Five cross-bars lie between the top rails of a roaster's frame, whose inner faces are 640 mm apart, and carry the machinery. Measured from the frame's centre line, one bar takes M8 bolts at 250 mm on both sides, two take them at 130 mm on both sides, and two take them at 130 and 250 mm on the front side only. The bolts cross the full 30 mm of each bar, level in the second case and upright in the others, and are pulled up tight. The worst bar takes 1,000 N downwards, from the drum's end plate and the chain's pull, shared by its bolts at 250 mm. With 1,000 bars a year, mix-ups in the shop are a concern.

Three bolt patterns could mean three parts. Instead every bar gets all four holes, at 130 and 250 mm each side of the middle, so one drilling jig serves all five and any bar fits any place; where the bolts lie level, it is given a quarter turn. The price is two unused holes in each bar.

It is 304 tube, 30 × 30 × 2 mm, sawn square to 640 mm so that it butts between the rails. The holes are 16.2 mm through two opposite walls, for 16 mm sleeves that keep a tight bolt from crushing the tube. Their mouths are countersunk to 18.6 mm, so the sleeve's weld can be dressed flush under whatever is bolted on.

On the worst bar, 500 N acts 70 mm from each rail: 35 N m. The drilled section has about 970 mm³, which gives 36 MPa without counting the sleeves. There is also a 4 mm hole in one wall.

The model, in FreeCAD:

```python
"""Bearer."""

import FreeCAD as App
import Part
from FreeCAD import Vector

SIDES = (-1, 1)
WIDTH = 700
TUBE, WALL, TUBE_R = 30, 2, 3
INNER_BOLT_Y, OUTER_BOLT_Y, VENT_HOLE = 130, 250, 4
SLEEVE, WELD_PREP = 16, 1.2  # tube that keeps a bolt from crushing the frame


def rounded_bar(length, size, radius):
    bar = Part.makeBox(length, size, size, Vector(-length / 2, -size / 2, -size / 2))
    along_x = [e for e in bar.Edges if abs(e.tangentAt(e.FirstParameter).x) > 0.99]
    return bar.makeFillet(radius, along_x)


def tube(length, size=TUBE):
    """Square tube along x, measured on its centre line."""
    bore = size - 2 * WALL
    inside = rounded_bar(length, bore, TUBE_R - WALL)
    return rounded_bar(length, size, TUBE_R).cut(inside)


BOLT_HOLES = [s * y for s in SIDES for y in (INNER_BOLT_Y, OUTER_BOLT_Y)]
SLEEVE_HOLE = SLEEVE + 0.2


def vented(blank, size=TUBE):
    """A hole in the underside lets the air out in welding."""
    return blank.cut(Part.makeCylinder(VENT_HOLE / 2, size / 2, Vector(0, 0, -size / 2)))


def make_cross_member():
    return vented(tube(WIDTH - 2 * TUBE))


r = SLEEVE_HOLE / 2
r_prep = r + WELD_PREP

result = make_cross_member()
for x in BOLT_HOLES:
    result = result.cut(Part.makeCylinder(r, TUBE, Vector(x, 0, -TUBE / 2)))
    for side in SIDES:
        countersink = Part.makeCone(
            r_prep, 0, r_prep, Vector(x, 0, side * TUBE / 2), Vector(0, 0, -side)
        )
        result = result.cut(countersink)

Part.show(result)
```
